Wanted: a watertight housing for the motor and thrust bearing of a camera lift, 150 a year, in sewage to 5 m deep.

Datum: the lead screw's axis and your front face, z aft.
- Bearing 26 × 12 mm, front at z 1.5, held by the front cover's spigot. Behind it turns a nut 18.5 mm over corners, to z 18.5.
- Motor 26 × 95 mm, face at z 25.5, boss 12 mm, four M2.5 screws on an 18 mm circle.
- Covers at both ends, each on four M3 screws at ±15 across and ±11 high, sealing with 1.5 mm cord on a 30.5 mm circle.
- Base plate: top 14 mm below the axis, 3 mm thick on a flat deck, with a slot 20.2 mm wide along the axis. M3 screws come up at ±14.5, at z 18 and 85.5.
- Moving arms leave 38 mm of width; a deck passes 26 mm above the axis.

The screw pulls forward with up to 1 kN, into the front cover.

Bearing and motor must share one axis, so both sit in one block of 6061-T6, bored from both ends and anodised. A 3 mm wall between them carries the motor's face, with a 12 mm hole for its boss. The bearing goes in from the front against a step down to 23 mm, which also clears the nut.

The block is 36 mm wide, 1 mm clear of the arms on each side, and 123.5 mm long, which leaves 3 mm behind the motor for its lead.

Height is the difficulty. Stopping at the base plate would leave 0.75 mm under the 26.5 mm motor bore and no face for the seal ring. A keel 20 mm wide therefore drops through the plate's slot and brings that wall to 3.65 mm.

Each end has a groove 2 mm wide and 1.1 deep, so the covers seat metal on metal. The front threads are 10 mm deep; each screw takes 250 N of the pull.

The part in FreeCAD (millimetres):

```python
"""Lift housing. On the lead screw's axis; z runs aft and y down. The bearing goes in from the front, the motor from the rear, against the wall between them."""

from math import cos, radians, sin
import FreeCAD as App
import Part
from FreeCAD import Vector

PITCH = {2: 0.4, 2.5: 0.45, 3: 0.5, 4: 0.7, 5: 0.8, 6: 1, 8: 1.25}
CLEAR = {2: 2.4, 2.5: 2.9, 3: 3.4, 4: 4.5, 5: 5.5, 6: 6.6, 8: 9}
LEAD = 0.5  # lead-in chamfer
SEAT_FIT = 0.01  # off the seat of a pressed outer ring, M7
FINE_CORD = 1.5
FINE_GROOVE_W = 2
FINE_GROOVE_D = 1.1
BASE_END = 322
BASE_T = 3
SCREW_Z = 17
LIFT_BEARING = (10, 26, 12)
LIFT_MOTOR = (26, 95)
LIFT_MOTOR_PILOT = 12
LIFT_MOTOR_SCREW_R = 9
HOUSING_Y = 208.5
THRUST_Y = 210
LIFT_MOTOR_Y = 234
HOUSING_END = 332
HOUSING_X = 18
HOUSING_H = 34
KEEL_X = 10
MOTOR_WALL = 3
NUT_ROOM = 23
HOUSING_SCREW = (15, 11)
HOUSING_RING = 29
LIFT_SEAT = LIFT_BEARING[1] - SEAT_FIT
SIGNS = (1, -1)
AFT, FORE, UP = Vector(0, 0, 1), Vector(0, 0, -1), Vector(0, -1, 0)


def corners(x, y):
    return [(a * x, b * y) for a in SIGNS for b in SIGNS]


def polar(r, count, first=0):
    return [(r * cos(radians(first + 360 * k / count)), r * sin(radians(first + 360 * k / count))) for k in range(count)]


def hole(shape, places, way, d, depth, lead=0):
    """Holes that go along the way from each place, with a 90 degree lead-in."""
    for place in places:
        shape = shape.cut(Part.makeCylinder(d / 2, depth, place, way))
        if lead:
            shape = shape.cut(Part.makeCone(d / 2 + lead, d / 2, lead, place, way))
    return shape


def tapped(shape, places, way, d, depth):
    """Blind threads; the core hole runs three pitches further."""
    shape = hole(shape, places, way, d, depth)
    return hole(shape, places, way, round(d - PITCH[d], 2), depth + 3 * PITCH[d])


def fine_groove(d, z):
    """The groove for a 1.5 mm cord along the rim of a disc."""
    outer = Part.makeCylinder((d + FINE_GROOVE_W) / 2, FINE_GROOVE_D, Vector(0, 0, z))
    inner = Part.makeCylinder((d - FINE_GROOVE_W) / 2, FINE_GROOVE_D, Vector(0, 0, z))
    return outer.cut(inner)


HOUSING_SCREWS = [(s * 14.5, y) for s in SIGNS for y in (HOUSING_Y + 18, BASE_END - 28)]
LIFT_MOTOR_SCREWS, HOUSING_FOOT, LIFT_MOTOR_BORE = polar(LIFT_MOTOR_SCREW_R, 4, 45), SCREW_Z - BASE_T, LIFT_MOTOR[0] + 0.5

length, face, top = HOUSING_END - HOUSING_Y, LIFT_MOTOR_Y - HOUSING_Y, HOUSING_H / 2
half = [(HOUSING_X, -top), (HOUSING_X, HOUSING_FOOT), (KEEL_X, HOUSING_FOOT), (KEEL_X, top - 0.1)]
points = [Vector(x, y, 0) for x, y in half + [(-x, y) for x, y in half[::-1]]]
axis = [Vector(0, 0, 0)]

p = Part.Face(Part.makePolygon(points + points[:1])).extrude(Vector(0, 0, length))
p = hole(p, [Vector(0, 0, length)], FORE, LIFT_MOTOR_BORE, length - face, 0.3)
p = hole(p, axis, AFT, LIFT_SEAT, THRUST_Y + LIFT_BEARING[2] - HOUSING_Y, LEAD)
p = hole(p, axis, AFT, NUT_ROOM, face - MOTOR_WALL)
p = hole(p, axis, AFT, LIFT_MOTOR_PILOT, face)
p = hole(p, [Vector(x, y, 0) for x, y in LIFT_MOTOR_SCREWS], AFT, CLEAR[2.5], face)
for z in (0, length - FINE_GROOVE_D):
    p = p.cut(fine_groove(HOUSING_RING + FINE_CORD, z))
p = tapped(p, [Vector(x, y, 0) for x, y in corners(*HOUSING_SCREW)], AFT, 3, 10)
p = tapped(p, [Vector(x, y, length) for x, y in corners(*HOUSING_SCREW)], FORE, 3, 8)
p = tapped(p, [Vector(x, HOUSING_FOOT, y - HOUSING_Y) for x, y in HOUSING_SCREWS], UP, 3, 6)

result = p.removeSplitter()
Part.show(result)
```
